- Closes the oil bath of an indexing table from below.
- Seats on a flat iron frame 3.5 mm above the machine base.
- The recess round it is a half circle of 120 mm radius behind the table's axis, and runs straight to 152 mm in front, with 20 mm corners.
- An O-ring in the frame follows the same shape at 105.3 mm radius and 137.3 mm in front.
- M3 threads are possible along a line at 112.5 mm radius and 144.5 mm in front.
- The frame's own M5 screws, in 9.5 mm counterbores, take up places on that line: at 22.5, 67.5, 112.5 and 157.5 degrees round the back, on both sides 60 mm in front of the axis, and along the front 80 mm to either side. Its two 6 mm dowels stand on both sides, level with the axis.
- The turning spindle ends 0.5 mm above the seat.
- About 57 mm of oil stands on it; apart from the O-ring's squeeze, nothing else loads it.
- The oil is drained through a plug in the bath's rear wall, 22 mm above the machine base. Its 9 mm hole leaves the last 14 mm of oil on the cover.
- Nothing may touch the machine base.
- 300 a year.

The oil presses on the cover with only about 22 N, so stiffness between the screws matters more than strength. A flat sheet of 5052 aluminium, 3 mm thick, fills the 3.5 mm and leaves 0.5 mm above the base. It has to be flat inside, because the spindle turns half a millimetre away.

The outline follows the recess with 1 mm of gap all round. It is laser cut, which needs no tool at this volume.

Nine M3 screws hold it, all outside the O-ring, so no screw hole can leak. They are countersunk because a raised head would touch the base. The countersinks are 6.8 mm wide and 1.7 mm deep, which leaves 1.3 mm of straight hole under each head. There is no opening for draining, so the cover has only one seal line. The price is the 14 mm of oil that the plug in the rear wall leaves: before the cover comes off, the table has to be unbolted and tipped back to let most of it out there.

The model, in build123d:

```python
"""Bottom cover. The floor of the oil bath; its screws lie outside its seal.

The origin lies on the table's axis, level with the cover's underside, 0.5 mm above the machine base; the front is toward -Y.
"""

import math
from build123d import *

CLEARANCE = {3: 3.4, 5: 5.5, 6: 6.6, 8: 9}
MOUTH_R = 105
MOUTH_Y = -137
REBATE_R = 120
REBATE_Y = -152
REBATE_CORNER = 20
COVER_T = 3
COVER_GAP = 1
RIM_R, RIM_Y = MOUTH_R + 7.5, MOUTH_Y - 7.5  # line of the screws, outside the O-ring
DOWN = (Align.CENTER, Align.CENTER, Align.MAX)


def turned(point, degrees, about=(0, 0)):
    c, s, x, y = math.cos(math.radians(degrees)), math.sin(math.radians(degrees)), point[0] - about[0], point[1] - about[1]
    return about[0] + c * x - s * y, about[1] + s * x + c * y


def polar(radius, degrees):
    return turned((radius, 0), degrees)


def both(x, y):
    return [(-x, y), (x, y)]


COVER_SCREWS = [polar(RIM_R, 45 + 45 * k) for k in range(3)] + both(RIM_R, -22) + both(RIM_R, -115) + both(45, RIM_Y)


def from_below(points, z):
    return [Location((x, y, z), (180, 0, 0)) for x, y in points]


def hole(*steps, lead=0.0):
    """Sinks a hole of (diameter, depth) steps, widest first, with a lead-in at its mouth."""
    for d, depth in steps:
        Cylinder(d / 2, depth, align=DOWN, mode=Mode.SUBTRACT)
    if lead:
        Cone(steps[0][0] / 2, steps[0][0] / 2 + lead, lead, align=DOWN, mode=Mode.SUBTRACT)


def d_outline(radius, front, corner, z=0.0):
    """Round behind the spindle and square in front of it, like the recess."""
    with BuildSketch(Plane.XY.offset(z)) as outline:
        with BuildLine():
            Polyline((-radius, 0), (-radius, front), (radius, front), (radius, 0))
            ThreePointArc((radius, 0), (0, radius), (-radius, 0))
        make_face()
        fillet(outline.vertices().group_by(Axis.Y)[0], corner)
    return outline.sketch


def cover_outline(z=0.0):
    return d_outline(REBATE_R - COVER_GAP, REBATE_Y + COVER_GAP, REBATE_CORNER, z)


COVER_SCREW_D = 3
COVER_SINK_D = 6.8

with BuildPart() as cover:
    extrude(cover_outline(), COVER_T)
    with Locations(*from_below(COVER_SCREWS, 0)):
        hole((CLEARANCE[COVER_SCREW_D], COVER_T), lead=(COVER_SINK_D - CLEARANCE[COVER_SCREW_D]) / 2)

result = cover.part
```
